- Stops the body of a hollow-shaft encoder from turning, while the shaft that carries it wobbles.
- Datum: shaft axis, x across, y up.
- Fixed side: two posts 7 wide with M3 threads at x = ±25.5.
- Encoder side: two feet, 5 across, with M2.5 threads at y = ±18. They stand its body 0.8 off.
- A 12 mm hub turns in the middle.
- Run-out 0.02 mm, any direction, up to 4500 rpm; it may load the encoder with 5 N at most. Round the axis the mount should be as stiff as possible.
- The encoder's angle must be adjustable by at least 2.5° each way, then locked.
- Dry, closed space, up to 90 °C.
- 30,000 needed yearly.

It has to be soft across the axis in both directions and stiff round it. A flat stamping in hard 301 strip, 0.3 thick, does that with no joints to wear.

The shape is a square of arms 1 wide, 36 between centres, with a stiff diagonal cross inside. Two opposite sides are held at their middles by the posts, the other two by the encoder. Each pair bends one way across the axis. With about 11.5 mm free in each half-arm, four of them give 4 × 12 × 190,000 × 0.025 / 11.5³ = 150 N/mm, so 0.02 of run-out costs 3 N. Turning loads the arms along their length, where they hardly give.

The middle is open to 14 for the 12 mm hub. The ears at the posts have slots 5.8 long, which let an M3 screw move 1.4 each way: about 3° at 25.5.

The model, in CadQuery:

```python
"""Flexure. A square of thin arms on a stiff cross. Two sides carry the encoder and two stand on the posts; each pair bends one way across the axis (150 N/mm),
and takes torque along its length (1300 N m a radian). The slots let the encoder's angle be set, 3 degrees each way."""

import cadquery as cq

post_circle = 51
flexure_thick, flexure_arm, flexure_eye, flexure_neck = 0.3, 1, 5.6, 5
flexure_d, flexure_bore, flexure_spoke = 27, 14, 4
flexure_ear, flexure_slot = (7, 10), (5.8, 3.2)
encoder_screw_circle = 36
posts = [(post_circle / 2, 0), (-post_circle / 2, 0)]
encoder_screws = [(0, encoder_screw_circle / 2), (0, -encoder_screw_circle / 2)]

side = encoder_screw_circle
eyes = cq.Workplane("XY").pushPoints(encoder_screws).circle(flexure_eye / 2).extrude(flexure_thick)
cross = (
    cq.Workplane("XY").circle(flexure_d / 2).extrude(flexure_thick)
    .union(cq.Workplane("XY").rect(2 * side, flexure_spoke).extrude(flexure_thick))
    .union(cq.Workplane("XY").rect(flexure_spoke, 2 * side).extrude(flexure_thick))
    .rotate((0, 0, 0), (0, 0, 1), 45)
)
windows = (
    cq.Workplane("XY").rect(side - flexure_arm, side - flexure_arm).extrude(flexure_thick)
    .cut(cross)
    .cut(eyes)
    .edges("|Z").fillet(0.6)
)

flexure = (
    cq.Workplane("XY").rect(side + flexure_arm, side + flexure_arm).extrude(flexure_thick)
    .union(cq.Workplane("XY").rect(post_circle, flexure_neck).extrude(flexure_thick))
    .union(cq.Workplane("XY").pushPoints(posts).rect(*flexure_ear).extrude(flexure_thick))
    .union(eyes)
    .edges("|Z").fillet(1)
    .cut(windows)
    .faces(">Z").workplane(origin=(0, 0, 0))
    .hole(flexure_bore)
    .pushPoints(posts).slot2D(*flexure_slot, 90).cutThruAll()
    .pushPoints(encoder_screws).hole(2.7)
)

result = flexure
```
